One of two arms that carry a tilting X-ray detector out of its column; this one holds the tilt motor. Datum (x, z): column front, carriage mid-height; the detector is towards -x.

- The arm passes an 8 mm wide slot in the column's front. Inside, the top plate comes within 185 mm above the datum, and 25 mm closer when the carriage is pushed hard into its buffer.
- Two cables, 6 and 7 mm thick, pass the slot one above the other on the arm's top edge. The thicker one then goes out through the plate at (-95, 120).
- Two wheels on M12 axles at (49.5, 135) and (50.5, -135). A cross plate is welded on at x = 84, and a bar for the ropes that carry the carriage on the inner face at (45, 95).
- Flanged bearing, 37 mm outside, at (-225, 150), pressed in from outside.
- Motor inside, at (-167.7, 92.7): pilot 32 mm, four M5 on a 50 mm circle at 45 degrees. Gears run outside, 16 mm off.
- Covers: M5 posts at (-40, 190), (-40, -190), (-145, -120); a band at z = +-233.5, M3 at x = -40 and -130.

The pair carries 25 kg, up to 220 mm beyond the bearing as the detector tilts. 150 a year.

The slot sets the thickness: 6 mm in 8 mm leaves 1 mm on each side. A flat S235 plate, laser-cut, then bored, drilled and tapped, welds to the cross plate and the rope bar without brackets.

The bearing takes half the load, 12.5 kg, at 275 mm from the wheels. The motor holds the tilt on this arm alone, so all 25 kg at up to 220 mm beyond the bearing turn it too. The wheels stand 270 mm apart: (12.5 x 275 + 25 x 220) x 9.81 / 270 = 325 N from the load on each wheel. That is little for this plate, so a window between column and motor takes out 1.3 kg and lets the thicker cable through.

Inside the column the arm's top edge lies at z = 145 under the cables, between x = -28 and 32, and at 158 from there to the cross plate. At the top of the travel that is 40 and 27 mm below the top plate. Outside the arm is 467 mm high, so that the cover band lies on its edges and screws into M3 threads there.

The buffer yields 25 mm and the cables need 13, which makes 38, so a hard push to the top leaves 2 mm free above the cables, and 2 mm above the higher edge. A straight edge at z = 165 would leave 20 mm in all: the push would crush the cables and drive the arm 5 mm into the plate. At 145 all along, less than 4 mm of metal would stay above the upper axle's hole. The window's top edge lies at z = 130, which leaves a neck 18.6 mm wide between its rounded corner and the arm's at x = -28. The other arm would hit the plate too, so its designer is asked for the same outline and window: top edge at z = 145 and 158, window up to 130.

The bearing seat is bored to 36.98 mm for a press fit, with a lead-in on the outer face. The motor's screws are countersunk in that face, clear of the gears.

CAD program (CadQuery, mm):

```python
"""Stand motor arm."""

from math import cos, radians, sin
import cadquery as cq

PLATE_T = 6
BIG_MOTOR = dict(d=62, length=160, pilot=32, circle=50, screw=5, shaft=12, reach=40, key=4)
TURN_GEARS = dict(module=1.5, pinion=18, wheel=90, width=15)
TURN_CENTRES = TURN_GEARS["module"] * (TURN_GEARS["pinion"] + TURN_GEARS["wheel"]) / 2
BEARING_GRIP = 0.02
LEAD_IN = 0.5
TRACK_X = 50
STAND_WHEELS = 135
SPINE_X = 84
TILT_MOTOR_ANGLE = -45
STAND_RACE = (20, 37, 9)  # flanged bearing 6904
STAND_SEAT = STAND_RACE[1] - BEARING_GRIP
TILT_AT = (-225, 150)
ARM_HALF_H = 235
ARM_POSTS, BAND_SCREWS = [(-40, -190), (-40, 190), (-145, -120)], (-40, -130)
PITCH = {3: 0.5, 4: 0.7, 5: 0.8, 6: 1, 8: 1.25, 10: 1.5, 12: 1.75}
CLEAR = {3: 3.4, 4: 4.5, 5: 5.5, 6: 6.6, 8: 9, 10: 11, 12: 12.5}
SIDES = (-1, 1)


def polar(r, angle, centre=(0, 0)):
    return centre[0] + r * cos(radians(angle)), centre[1] + r * sin(radians(angle))


def circle_of(d, centre=(0, 0), turn=0):
    """Four screws on a circle."""
    return [polar(d / 2, turn + 45 + 90 * k, centre) for k in range(4)]


def prism(points):
    """A plate from y = 0 to its thickness, from corners (x, z) or (x, z, radius)."""
    body = cq.Workplane("XZ").polyline([p[:2] for p in points]).close().extrude(-PLATE_T)
    for x, z, *radius in points:
        if radius:
            corner = cq.selectors.NearestToPointSelector((x, PLATE_T / 2, z))
            body = body.edges(corner).fillet(radius[0])
    return body


def tapped(body, d, points, plane, depth):
    """Blind threads; the core hole runs two pitches further."""
    return (
        body.copyWorkplane(cq.Workplane(plane))
        .pushPoints(points).hole(d, depth)
        .pushPoints(points).hole(d - PITCH[d], depth + 2 * PITCH[d])
    )


BAND_T = 1.5
STAND_WHEEL_AT = [(TRACK_X - side * 0.5, side * STAND_WHEELS) for side in SIDES]

high, (px, pz) = ARM_HALF_H - BAND_T, TILT_AT
motor_at = polar(TURN_CENTRES, TILT_MOTOR_ANGLE, TILT_AT)
screw = BIG_MOTOR["screw"]

# inside the column the top edge leaves room for the buffer's stroke of 25, and from x = -28 to 32 for 13 of cables too
arm = prism([
    (SPINE_X, 158), (32, 158, 4), (32, 145, 4), (-28, 145, 4), (-28, high),
    (px + 10, high, 20), (px - 45, pz + 25, 30), (px - 45, pz - 25, 30),
    (-150, -high, 8), (-8, -high), (-8, -165), (SPINE_X, -165),
])
arm = arm.cut(prism([
    (-118, -180, 20), (-65, -180, 20), (-65, -150, 5),
    (-25, -140, 15), (-25, 130, 15), (-118, 130, 20),
]))

# the bearing seat with its lead-in, and the motor's countersunk screws; this plane's coordinates are (z, x)
arm = (
    arm.copyWorkplane(cq.Workplane("ZX", origin=(0, PLATE_T, 0)))
    .pushPoints([(pz, px)])
    .cskHole(STAND_SEAT, STAND_SEAT + 2 * LEAD_IN, 90)
    .pushPoints([(z, x) for x, z in circle_of(BIG_MOTOR["circle"], motor_at)])
    .cskHole(CLEAR[screw], 2.24 * screw, 90)  # ISO 10642 heads
)

# the motor's pilot, the stand wheels and the posts
arm = (
    arm.copyWorkplane(cq.Workplane("XZ"))
    .pushPoints([motor_at]).hole(BIG_MOTOR["pilot"] + 0.5)
    .pushPoints(STAND_WHEEL_AT).hole(CLEAR[12])
    .pushPoints(ARM_POSTS).hole(5)
)

for side in SIDES:
    edge = cq.Plane(origin=(0, PLATE_T / 2, side * high), xDir=(1, 0, 0), normal=(0, 0, side))
    arm = tapped(arm, 3, [(x, 0) for x in BAND_SCREWS], edge, 8)

result = arm
```
